An operator's console is a bent sheet, 1.5 mm thick, that lies over a cabinet's front edge. Its right end is open, with a sharp edge at hip height. Close it with a piece that is safe to lean on.

Datum: x from the sheet's end outward, y from the cabinet's front to the rear, z from the floor.

- The sheet's inner face runs through these points (y, z): −20, 817; −20, 902; 132, 973; 167, 973; 167, 955. From there a flange runs to the rear on the cabinet's roof. The bends have a 2 mm inside radius.
- Cabinet below: front face at y = 0; roof at z = 890.7 back to y = 22, then rising at 25° to 955 at y = 160, then level.
- The door under the console ends at x = 14, and the piece should line up with it.

It carries no load but a leaning hand, and is seen by everyone. 100 a year, for this end only.

The outside edge should be round, while the inside has to follow a bent sheet above and a stepped roof below. Folded sheet can't carry that rounding over the bends, and 100 a year don't carry a mould. So I print it in PA12 powder, which needs no supports, and paint it with the console.

The visible part is 14 mm wide and ends in line with the door. Its outer surface continues the sheet's front, slope and top, and the bends between them. The ridges at both bends, the outer edge and the rear edges all have a 3.5 mm radius, like the sheet's outside. Left sharp, the ridge at the front bend would stand 0.65 mm proud of the sheet, just where a hand leans. A larger radius on the outer edge, say 12 mm, can't run round a 3.5 mm bend: it would leave a sharp mitre there. At the rear the visible part reaches back to y = 168.5. If it stopped at the sheet's inner face, y = 167, the end of the sheet's rear leg would stay bare, 1.5 mm thick.

An 8 mm spigot goes under the sheet and is bonded there. It follows the sheet's inner face, including the 2 mm bends, but 0.3 mm inside it on each face. At the sheet's exact size it would leave no room for glue, and a print of this length can come out 0.5 mm too long. The spigot is 186.4 mm long in a space of 187 mm, so even at 186.9 mm it goes in. Tape over the joint holds the outer faces level while the glue sets. Below, the piece stays at least 0.5 mm clear of the cabinet, so the console rests on its own flange.

A pocket 15 mm deep from the inner side leaves walls of 3 to 4.8 mm and an end 7 mm thick. That saves powder and keeps thick lumps, which warp, out of the print.

The model, in CadQuery:

```python
"""Right console cheek. The right cheek (side 1) or the left (-1): its spigot is bonded under the console, which ends on x = 0. Here y = 0 lies in the cabinet's middle, 342 behind its front; x and z are as in the brief."""

from math import radians, tan
import cadquery as cq

SKIN_T = 1.5
SKIN_R = 2
CAB_Y = 342
CAB_Z = (103, 953)
CAB_T = 2
CAB_CORNER = 20
SLOPE = 25
SLOPE_RUN = 138
BROW_Y = CAB_CORNER + 2 - CAB_Y
BROW_Z = CAB_Z[1] - SLOPE_RUN * tan(radians(SLOPE))
DOOR_DEPTH = 20
CONSOLE_Z = (817, 902)
CONSOLE_H = 973
CONSOLE_BACK = -183
CONSOLE_Y = -CAB_Y - DOOR_DEPTH
CONSOLE_END, CONSOLE_SPIGOT, CONSOLE_GLUE = 14, 8, 0.3  # a rounded cheek closes each end, with a gap for glue and for the print's tolerance
CONSOLE_RUN = (CONSOLE_H - CONSOLE_Z[1]) / tan(radians(SLOPE))
CONSOLE_LINE = [(CONSOLE_Y, CONSOLE_Z[0]), (CONSOLE_Y, CONSOLE_Z[1]), (CONSOLE_Y + CONSOLE_RUN, CONSOLE_H), (CONSOLE_BACK + 8, CONSOLE_H)]
side = 1

lift, (foot, brow, crest, back) = CAB_T + 0.5, CONSOLE_LINE
under = [(BROW_Y + SLOPE_RUN - 1, CAB_Z[1] + lift), (BROW_Y - 1, BROW_Z + lift), (-CAB_Y - 0.5, BROW_Z + lift), (-CAB_Y - 0.5, CONSOLE_Z[0])]


def upper(out):
    """The console's inner face moved outward by out, from the front's foot to the foot of the rear leg."""
    return [(foot[0] - out, foot[1]), (brow[0] - out, brow[1] + out * tan(radians(45 - SLOPE / 2))), (crest[0] - out * tan(radians(SLOPE / 2)), crest[1] + out),
            (back[0] + out, back[1] + out), (back[0] + out, CAB_Z[1] + lift)]


def fillet_at(body, spots, radius):
    """Fillets the edges whose middles lie on the spots, all in one go."""
    edges = [body.edges(cq.selectors.NearestToPointSelector(spot)).val() for spot in spots]
    return body.newObject(edges).fillet(radius)


skin, core = upper(SKIN_T), upper(-CONSOLE_GLUE)

cheek = cq.Workplane("YZ").polyline(skin + under).close().extrude(CONSOLE_END)
rims = [(CONSOLE_END, (a[0] + b[0]) / 2, (a[1] + b[1]) / 2) for a, b in zip(skin, skin[1:])]
ridges = [(CONSOLE_END / 2, *corner) for corner in skin[1:-1]]
cheek = fillet_at(cheek, rims + ridges, SKIN_R + SKIN_T)  # one radius for all, like the sheet's outside, leaves no sharp mitre

spigot = cq.Workplane("YZ").polyline(core + under).close().extrude(-CONSOLE_SPIGOT)
spigot = fillet_at(spigot, [(-CONSOLE_SPIGOT / 2, *corner) for corner in core[1:-1]], SKIN_R)

hollow = (
    cq.Workplane("YZ", origin=(-CONSOLE_SPIGOT, 0, 0))
    .polyline(core + under).close()
    .offset2D(-3, "intersection")
    .extrude(CONSOLE_SPIGOT + CONSOLE_END / 2)
)

cheek = cheek.union(spigot).cut(hollow)
if side < 0:
    cheek = cheek.mirror("YZ")

result = cheek
```
